This tray carries the parts of a 2U power shelf, including three 2.7 kg modules; 1,500 a year, indoors, for 450 mm rack openings. From mid-width (x, right from behind), rear edge (y) and underside (z), in mm:

Cover: top z 88, 431.6 wide outside; side holes y 60/185/310/435, z 73. Bay guides: x −109/22/153 ±39, y 116/441. Cross wall: x −109/22/153, y 92; sides z 20/73. Bar bracket: x −59/−15, y 17/63. Mains box: x 152/200, y 51.5; right side z 52. Controller guide: (−205.5, 340.5/442.5), (−188, 332). Rear panel, z 7.5: x −139.8/11.7/144.5/163.2. Ears, 6-32: y 78/305/440, z 16/52; y 53/280/415, z 34. Port board, left, y/z: 26/28, 26/58, 54/58. Right cable entry: Ø22.2, y 23, z 43.2.

Front, y 457: modules 105 x 71.6 from z 7.5; controller x −210.5 to −184.5, screw (−197.5, 12). At x −173.5/−42.5/88.5: module screws z 22/66, cover z 78.

Sag decides this part. A flat floor 432 mm wide with an open front would droop under 79 N of modules, so the front folds up into a wall 85.5 mm high.

- **Material and process:** 5052 aluminium, 1.52 mm, turret punched and folded. It is light, and needs no dedicated die at 1,500 a year.
- **Front wall:** three mouths of 106.8 x 74 mm pass the modules and leave 24 mm posts between them and a 7 mm sill. The controller's mouth keeps a 14 mm tab for its screw.
- **Sides:** 80 mm high, 435 mm over their outsides, which passes the rack opening.
- **Rear lip:** 9.5 mm high, to keep the air's way open, rising to 13.5 mm round the nuts.
- **Screws:** 6.3 mm countersinks keep the heads flush beneath and beside the shelf. Pressed-in nuts give threads in thin sheet.
- **Cable entry:** a 40 x 32 mm notch in the right side clears the fitting.

The part in FreeCAD (millimetres):

```python
"""Tray."""

import math

import FreeCAD as App
import Part
from FreeCAD import Vector

WIDTH, DEPTH, HEIGHT = 432, 457, 88  # EIA-310 2U, passes the 450 between rack posts
HALF = WIDTH / 2
T = 1.52  # all aluminium sheet; bent at a radius of one thickness
BEND = 2 * T
RELIEF, NOTCH = 2, 4  # width and depth of a bend relief
FIT = 0.2  # a side, between a folded piece and what it lies in
WALL_H = 80
TRAY_LIP_H = 9.5
TRAY_LIP_X = (-188, 211)
TAB_W = 14
REAR_TAB_H = 13.5
FRAME_X, FRAME_H, SILL_H = (-211, 211), 85.5, 7  # the tray's front wall, which carries the floor
TIE_Z = 78  # screws from that wall into the cover's front lip
SIDE_SCREW_Y, SIDE_SCREW_Z = (60, 185, 310, 435), 73
EAR_Y, EAR_NUTS = (78, 305, 440), ((0, 16), (0, 52), (-25, 34))  # 6-32 seats of the rack ears: rear, 152 forward and flush
ENTRY_NOTCH = (40, 32)  # in the tray's side, behind the second cable entry
SINK_D, SINK_HOLE = 6.3, 4.1  # ISO 15065: the largest ISO 7046 M3 head lies flush, and the shelf stays within 2U
CLINCH_HOLE = 4.2
EAR_HOLE = 4.75
BAY_PITCH = 131
BAY_X = [22 + BAY_PITCH * i for i in (-1, 0, 1)]  # middle of each module
GUIDE_Y, GUIDE_SCREWS = 278.5, (78, 325)
GUIDE_PLAY = 1.2
MODULE_W = 105
MOUTH = (MODULE_W + GUIDE_PLAY + 0.6, HEIGHT - 2 * SILL_H)
LOCK_X, LOCK_Z = -64.5, (22, HEIGHT - 22)  # captive screws
CROSS_Y = 101.5
CROSS_SCREW_Y = CROSS_Y - 9.5
BACK_Z = 38
LAP_SCREW_X = 144.5
PANEL_SCREW_X = [11.7 + 151.5 * i for i in (-1, 0, 1)]
PANEL_SCREW_Z = (7.5, 80)
VENT_PITCH = (19.8, 7.8)
VENT_TOP = 66.6
ENTRY_Z = VENT_TOP - 3 * VENT_PITCH[1]
BOX_Y = 42
BOX_TAB_Z = (43, 61)
BOX_SCREW_Y, BOX_FLOOR_X = BOX_Y + 9.5, (152, 200)
BAR_T = 3.04
BAR_AT = [(-52, BACK_Z + 13.8), (-22, BACK_Z - 13.8)]  # plus, minus
ANCHOR_L = 16
BRACKET_Y = (10, 70)
BRACKET_SCREWS = (44, 46)
BRACKET_X = (BAR_AT[0][0] - BAR_T / 2 - ANCHOR_L - T, BAR_AT[1][0] + BAR_T / 2 + ANCHOR_L + T)
PORT_HOLES = [(26, 28), (26, 58), (54, 58)]
CONTROL_X = (-210.5, -184.5)
CONTROL_LOCK_X, CONTROL_LOCK_Z = sum(CONTROL_X) / 2, 12
RAIL_SCREWS = ((-205.5, 442.5), (-188, 451))
RAIL_X = CONTROL_X[0] + T / 2
RAIL_Y = 391.5
RAIL_BOSSES = [(x - RAIL_X, RAIL_Y - y) for x, y in RAIL_SCREWS]
RAIL_BOSSES.append((RAIL_BOSSES[0][0], -RAIL_BOSSES[0][1]))  # at the far end, for the lower guide only
X, Y, Z = Vector(1, 0, 0), Vector(0, 1, 0), Vector(0, 0, 1)


def seats(normal, points):
    """Places for fasteners: points, each with the normal out of the face that the head bears on."""
    return [(Vector(*p), normal) for p in points]


def both_sides(points):
    return [s for side in (-1, 1) for s in seats(X * side, [(side * (HALF + T), y, z) for y, z in points])]


def four(pitches, x=0, y=0):
    return [(x + i * pitches[0] / 2, y + j * pitches[1] / 2) for i in (-1, 1) for j in (-1, 1)]


GUIDE_HOLES = four(GUIDE_SCREWS)
FLOOR_SEATS = seats(-Z, [(x + u, GUIDE_Y + v, 0) for x in BAY_X for u, v in GUIDE_HOLES])
RAIL_FLOOR_SEATS = seats(-Z, [(RAIL_X + u, RAIL_Y + v, 0) for u, v in RAIL_BOSSES])
SIDE_SEATS = both_sides([(y, SIDE_SCREW_Z) for y in SIDE_SCREW_Y])
EAR_SEATS = both_sides([(y + u, z) for y in EAR_Y for u, z in EAR_NUTS])
CROSS_SIDE_SEATS = both_sides([(CROSS_SCREW_Y, z) for z in (20, SIDE_SCREW_Z)])
CROSS_FLOOR_SEATS = seats(-Z, [(x, CROSS_SCREW_Y, 0) for x in BAY_X])
CROSS_SEATS = CROSS_SIDE_SEATS + CROSS_FLOOR_SEATS
BRACKET_SEATS = seats(-Z, [(x, y, 0) for x, y in four(BRACKET_SCREWS, sum(BRACKET_X) / 2, sum(BRACKET_Y) / 2)])
BOX_SEATS = seats(-Z, [(x, BOX_SCREW_Y, 0) for x in BOX_FLOOR_X]) + seats(X, [(HALF + T, BOX_SCREW_Y, sum(BOX_TAB_Z) / 2)])
LAP_SEATS = seats(-Y, [(LAP_SCREW_X, -T, z) for z in PANEL_SCREW_Z])
LOW_SEATS = seats(-Y, [(x, -T, PANEL_SCREW_Z[0]) for x in PANEL_SCREW_X])  # the last one holds the AC cover
TAB_X = [x + LOCK_X for x in BAY_X]
TIE_SEATS = seats(Y, [(x, DEPTH, TIE_Z) for x in TAB_X])
LOCKS = seats(Y, [(x, DEPTH + T, z) for x in TAB_X for z in LOCK_Z] + [(CONTROL_LOCK_X, DEPTH + T, CONTROL_LOCK_Z)])
PORT_POSTS = seats(-X, [(-HALF - T, y, z) for y, z in PORT_HOLES])
TRAY_SINKS = FLOOR_SEATS + RAIL_FLOOR_SEATS + SIDE_SEATS + TIE_SEATS + CROSS_SEATS + BRACKET_SEATS + BOX_SEATS


def span(xs, ys, zs):
    """A box between three pairs of coordinates."""
    return Part.makeBox(xs[1] - xs[0], ys[1] - ys[0], zs[1] - zs[0], Vector(xs[0], ys[0], zs[0]))


def about(middle, width):
    return middle - width / 2, middle + width / 2


def relieve(us, edge, inward):
    """Points of an edge set back to where its bend starts, with a relief at each end."""
    bend, notch = edge + inward * BEND, edge + inward * NOTCH
    return [
        (us[0] - RELIEF, edge),
        (us[0] - RELIEF, notch),
        (us[0], notch),
        (us[0], bend),
        (us[1], bend),
        (us[1], notch),
        (us[1] + RELIEF, notch),
        (us[1] + RELIEF, edge),
    ]


def flange(corner, out, width, height):
    """A square bend and its upright leg. corner: the middle of the outside corner line."""
    s = math.sqrt(0.5)
    along = out.cross(Z)
    start = Vector(*corner) - along * (width / 2)

    def at(u, v):
        return start + out * u + Z * v

    profile = Part.Wire([
        Part.Arc(at(-2 * T, 0), at(-2 * T + 2 * T * s, 2 * T - 2 * T * s), at(0, 2 * T)).toShape(),
        Part.LineSegment(at(0, 2 * T), at(0, height)).toShape(),
        Part.LineSegment(at(0, height), at(-T, height)).toShape(),
        Part.LineSegment(at(-T, height), at(-T, 2 * T)).toShape(),
        Part.Arc(at(-T, 2 * T), at(-2 * T + T * s, 2 * T - T * s), at(-2 * T, T)).toShape(),
        Part.LineSegment(at(-2 * T, T), at(-2 * T, 0)).toShape(),
    ])
    return Part.Face(profile).extrude(along * width)


def hole(seat, diameter, depth):
    point, normal = seat
    return Part.makeCylinder(diameter / 2, depth, point, -normal)


def sink(seat):
    """A screw hole with a 90 degree countersink."""
    point, normal = seat
    head = Part.makeCone(SINK_D / 2, SINK_HOLE / 2, (SINK_D - SINK_HOLE) / 2, point, -normal)
    return hole(seat, SINK_HOLE, T).fuse(head)


floor_x = HALF + T - BEND
outline = (
    [(-floor_x, 0)]
    + relieve(TRAY_LIP_X, 0, 1)
    + [(floor_x, 0), (floor_x, DEPTH)]
    + relieve(FRAME_X, DEPTH, -1)[::-1]
    + [(-floor_x, DEPTH)]
)
tray = Part.Face(Part.makePolygon([Vector(x, y, 0) for x, y in outline + outline[:1]])).extrude(Z * T)
for side in (-1, 1):
    tray = tray.fuse(flange((side * (HALF + T), DEPTH / 2, 0), X * side, DEPTH, WALL_H))
tray = tray.fuse(flange((sum(TRAY_LIP_X) / 2, 0, 0), -Y, TRAY_LIP_X[1] - TRAY_LIP_X[0], TRAY_LIP_H))

# the lip rises round each nut
for first, last in zip(PANEL_SCREW_X[:-1] + [LAP_SCREW_X], PANEL_SCREW_X):
    tray = tray.fuse(span((first - TAB_W / 2, last + TAB_W / 2), (0, T), (TRAY_LIP_H, REAR_TAB_H)))

# the front wall closes the corners against the exhaust
tray = tray.fuse(flange((0, DEPTH, 0), Y, FRAME_X[1] - FRAME_X[0], FRAME_H))
front = (DEPTH - T, DEPTH)
tray = tray.fuse(span(about(0, WIDTH - 2 * FIT), front, (SILL_H - RELIEF, FRAME_H)))

# mouths of the controller and the bays
control_mouth = span((FRAME_X[0], CONTROL_X[1]), front, about(HEIGHT / 2, MOUTH[1]))
lock_tab = span(about(CONTROL_LOCK_X, TAB_W), front, (SILL_H, CONTROL_LOCK_Z + 6))
tray = tray.cut(control_mouth.cut(lock_tab))
for x in BAY_X:
    tray = tray.cut(span(about(x, MOUTH[0]), front, about(HEIGHT / 2, MOUTH[1])))

entry = span((HALF, HALF + T), (0, ENTRY_NOTCH[0]), about(ENTRY_Z, ENTRY_NOTCH[1]))
tray = tray.cut(entry).removeSplitter()

holes = [sink(s) for s in TRAY_SINKS]
holes += [hole(s, CLINCH_HOLE, 2 * T + FIT) for s in LOW_SEATS + LAP_SEATS[:1] + LOCKS + PORT_POSTS]
holes += [hole(s, EAR_HOLE, 2 * T + FIT) for s in EAR_SEATS]
tray = tray.cut(holes)

result = tray
Part.show(result)
```
